In a small indoor automaton, the last shaft of a gear train must drive a connecting rod round a circle of 7 mm radius. The piece wanted joins the two. Yearly need: 200.

- The shaft is a flat wooden strip, 6 × 3 mm, too weak to carry the torque alone. Round it, a 10 mm wooden journal ends flush against this piece and can take the torque through its end face.
- The rod turns on a 3 mm wooden stud, 8.5 mm long under its head. The rod is 3 mm thick and needs 0.5 mm of side play in all.
- The rod passes across the outer face, so nothing may stand out there.
- A lever in the same plane comes within 15 mm of the shaft's centre.
- The rod pushes with up to 24 N. The shaft torque reaches 200 N mm, in either direction.

The stud's 8.5 mm, less 3.5 mm for the rod and its play, leaves 5 mm to be held. That sets 5 mm plywood, and a laser cuts the profile.

The torque enters through glue on the journal's end face, at about 200 × 5 / 905 = 1.1 MPa. A 3.15 × 6.15 mm slot also keys the arm to the shaft. A 13 mm hub leaves 3 mm of wood outside the slot's corners and covers the whole journal.

An 8 mm wide bar runs out to the stud, whose 3.05 mm hole is drilled for gluing. The bar ends 11 mm from the shaft's centre, so it clears the lever by 4 mm and keeps 2.5 mm of wood beyond the stud. The slot's long side lies across the bar, which leaves 3.7 mm between the stud and the 3.6 mm piercing hole at the slot's middle.

The model, in FreeCAD:

```python
"""Crank arm."""

import math
import FreeCAD as App
import Part
from FreeCAD import Vector

PLY = 3  # the shaft's thickness: sheets are picked within 0.1, and this is set to the batch, so that the slot follows it
THICK_PLY = 5
FIT = 0.15  # play of a tenon in its mortise
NARROWEST = 3.6  # the diameter of the piercing hole at the middle of the keyway
SHAFT_W = 6
ARM_THROW = 7
ARM_HUB = 13
BAR_W = 8
STUD = (3, 8.5, 6, 1.5)  # shank and head, each across and long
STUD_SEAT = STUD[0] + 0.05


def prism(edges, thickness):
    return Part.Face(Part.Wire(edges)).extrude(Vector(0, 0, thickness))


def bar(start, end, width, thickness):
    """A strip with round ends about two points."""
    along = (end - start).normalize() * (width / 2)
    across = Vector(-along.y, along.x, 0)
    return prism([
        Part.LineSegment(start - across, end - across).toShape(),
        Part.Arc(end - across, end + along, end + across).toShape(),
        Part.LineSegment(end + across, start + across).toShape(),
        Part.Arc(start + across, start - along, start - across).toShape(),
    ], thickness)


def keyway(thickness):
    x = (PLY + FIT) / 2
    y = (SHAFT_W + FIT) / 2
    r = NARROWEST / 2
    notch = math.sqrt(r**2 - x**2)
    right = [Vector(x, -y, 0), Vector(x, -notch, 0), Vector(x, notch, 0), Vector(x, y, 0)]
    left = [Vector(-x, y, 0), Vector(-x, notch, 0), Vector(-x, -notch, 0), Vector(-x, -y, 0)]
    return prism([
        Part.LineSegment(right[0], right[1]).toShape(),
        Part.Arc(right[1], Vector(r, 0, 0), right[2]).toShape(),  # the beam pierces here
        Part.LineSegment(right[2], right[3]).toShape(),
        Part.LineSegment(right[3], left[0]).toShape(),
        Part.LineSegment(left[0], left[1]).toShape(),
        Part.Arc(left[1], Vector(-r, 0, 0), left[2]).toShape(),
        Part.LineSegment(left[2], left[3]).toShape(),
        Part.LineSegment(left[3], right[0]).toShape(),
    ], thickness)


arm = Part.makeCylinder(ARM_HUB / 2, THICK_PLY)
arm = arm.fuse(bar(Vector(0, 0, 0), Vector(ARM_THROW, 0, 0), BAR_W, THICK_PLY)).removeSplitter()
arm = arm.cut(keyway(THICK_PLY))
arm = arm.cut(Part.makeCylinder(STUD_SEAT / 2, THICK_PLY, Vector(ARM_THROW, 0, 0)))

result = arm
Part.show(result)
```
